- One of two side plates, 34 mm apart, that clamp two servos into a robot's hip.
- Datum: lift servo's axis; x outward, y up.
- Lift servo: M2.5 lugs (−19, ±17.3), (−41, ±17.3), (−45.3, ±11); boss 40.4 × 26.4 about (−20.5, 0), with a 28.4 round about the axis; disc 28.
- Knee servo: axis (64.5, −10), lugs x = 49.5 and 79.5 at y = −13.5, 3, 19.5, and (56, 26), (73, 26); boss 30.4 high × 21.4 wide about (64.5, 5.5), disc 22.
- Bearing blocks: M2.5 at x = −45.5, −33.5, −21.5, −9.5, y = ±25.
- The hip swings between two body plates: inner faces at y = ±31.5, reaching out to x = −9.2 at the end of the swing.
- Thigh pin: 4.45 spigot at (65, 40). Buffer: M2.5 at (62.5, 60.5).
- Pins cross the plate at radius 35 about the lift axis (−5 to 58°, flange 12), about the thigh pin (137 to 186°) and about the knee axis (−138 to 0°).
- Links pass 3.5 mm outside the lug faces.
- Tie the knee servo's lead to the plate.
- Spiny outline, no sharp points.
- Swing torque 5.5 N m; 30 a year.

The 3.5 mm to the passing links sets the thickness. I take 2.5 mm 6061 plate with all 23 M2.5 screws countersunk flush, which leaves 1 mm. Swing torque reaches the pair largely as push and pull: 5.5 N m over 36.5 mm between plate middles is 150 N in each.

One large window gives the lift crank's pin and the thigh's tail pin their paths. The lower edge stays inside the knee crank pin's 35 mm circle. Two more openings let the servos' bosses and discs through.

Laser cutting makes the spiny upper and outer rim at little extra cost, and each spike gets a 1 mm radius. The thigh pin's seat is reamed to 4.5 mm because it locates the leg. Three 3.2 mm holes beside the window take cable ties for the knee's lead.

The model, in CadQuery:

```python
"""Left hip plate."""

import math
import cadquery as cq

DECK = 2.5  # the two body plates, and the hip plates
CLEAR = {2: 2.2, 2.5: 2.7, 3: 3.2, 4: 4.3, 5: 5.3}  # clearance holes by thread
SINK = {2.5: 5.6, 3: 6.72}  # ISO 10642 heads
LARGE = dict(boss=(41, 13.5), horn_d=28,
             lugs=[(x, s * y) for x, y in ((-19, 17.3), (-41, 17.3), (-45.3, 11)) for s in (1, -1)])  # Dynamixel MX-64 faces
SMALL = dict(boss=(31, 11), horn_d=22,
             lugs=[(x, s * y) for x, y in ((3.5, 15), (-13, 15), (-29.5, 15), (-36, 8.5)) for s in (1, -1)])  # Dynamixel MX-28 faces
SPIGOT_SEAT = 4.5
HIP_TO_LIFT = 22.5
KNEE = (64.5, -10)
THIGH_PIVOT = (65, 40)
BUFFER = (62.5, 60.5)
BLOCK_Y = (21.5, 28.5)  # the hip blocks lie above and below the lift servo
BLOCK_SCREWS = [-23 + 12 * k for k in range(4)]
POINT_R = 1  # every tooth and spike is blunt
HIP_OUTLINE = [(-49.5, -28.5, 2), (-8, -28.5, 0.5), (-8.5, -38.5, POINT_R, 2.5), (16, -26.5, 20), (42, -27, 20), (62, -31, 14, -2), (83.5, -22, 12, -2.5),
               (85, 44, POINT_R), (80, 31, 0.8), (75.5, 62, POINT_R), (72.5, 48, 0.8), (64.5, 79, POINT_R), (62, 65, 0.8), (49.5, 94, POINT_R), (48.5, 81, 0.8),
               (28.5, 97.5, POINT_R, 3), (-8, 40, 6), (-9, 28.5, 0.5), (-49.5, 28.5, 2)]
HIP_WINDOW = [(18.5, 8, 12), (19, -12, 9), (32, -21, 10), (44.5, -12, 9), (45, 26, 10), (56, 47, 8), (48, 70, 10), (33, 74, 10, -2), (5, 38, 12), (9, 20, 8)]
LEAD_TIES, LEAD_TIE_W = [((36, 75.8), 0), ((51.5, 68.1), -60), ((53.9, 36.6), -118)], 6  # place and heading of the knee's lead; each tie goes through a hole and the window
CABLE_TIE = (2.5, 1)
TIE_HOLE = 3.2
SIDES = (1, -1)


def polar(r, angle, about=(0, 0)):
    return about[0] + r * math.cos(math.radians(angle)), about[1] + r * math.sin(math.radians(angle))


def heading(a, b):
    return math.degrees(math.atan2(b[1] - a[1], b[0] - a[0]))


def turned(points, angle, origin=(0, 0)):
    return [polar(math.hypot(*p), heading((0, 0), p) + angle, origin) for p in points]


BLOCK_MID = sum(BLOCK_Y) / 2
HIP_PLATE_SCREWS = [BUFFER, *LARGE["lugs"], *turned(SMALL["lugs"], -90, KNEE), *[(x - HIP_TO_LIFT, s * BLOCK_MID) for x in BLOCK_SCREWS for s in SIDES]]
LEAD_TIE_HOLES = [polar((LEAD_TIE_W + CABLE_TIE[1]) / 2, angle + 90, p) for p, angle in LEAD_TIES]


def profile(corners, thickness):
    """A plate with an outline through corners (x, y, radius, bow): radius rounds the corner, bow bends the side that follows it to the left."""
    corners = [(*c, 0, 0)[:4] for c in corners]
    outline = cq.Workplane("XY").moveTo(*corners[0][:2])
    for a, b in zip(corners, corners[1:] + corners[:1]):
        outline = outline.sagittaArc(b[:2], a[3]) if a[3] else outline.lineTo(*b[:2])
    face = cq.Face.makeFromWires(outline.close().val())
    for radius in sorted({c[2] for c in corners} - {0}):
        points = [c[:2] for c in corners if c[2] == radius]
        face = face.fillet2D(radius, [v for v in face.Vertices() if any(math.dist(p, (v.X, v.Y)) < 1e-4 for p in points)])
    return cq.Workplane(obj=cq.Solid.extrudeLinear(face, cq.Vector(0, 0, thickness)))


def servo_window(servo, thickness):
    """The opening for a servo's boss and horn. The sizes under boss are the opening's, 0.3 clear of the boss all round."""
    length, half = servo["boss"]
    horn = cq.Workplane("XY").circle(servo["horn_d"] / 2 + 0.5).extrude(thickness)
    return (
        cq.Workplane("XY")
        .box(length, 2 * half, thickness, centered=(True, True, False))
        .edges("|Z")
        .fillet(3)
        .translate((-length / 2, 0, 0))
        .union(horn)
    )


def make_left_hip_plate():
    knee_window = servo_window(SMALL, DECK).rotate((0, 0, 0), (0, 0, 1), -90).translate((*KNEE, 0))
    return (
        profile(HIP_OUTLINE, DECK)
        .cut(profile(HIP_WINDOW, DECK))
        .cut(servo_window(LARGE, DECK))
        .cut(knee_window)
        .faces(">Z")
        .workplane(origin=(0, 0, DECK))
        .pushPoints([THIGH_PIVOT])
        .hole(SPIGOT_SEAT)
        .pushPoints(LEAD_TIE_HOLES)
        .hole(TIE_HOLE)
        .pushPoints(HIP_PLATE_SCREWS)
        .cskHole(CLEAR[2.5], SINK[2.5], 90)
    )


result = make_left_hip_plate()
```
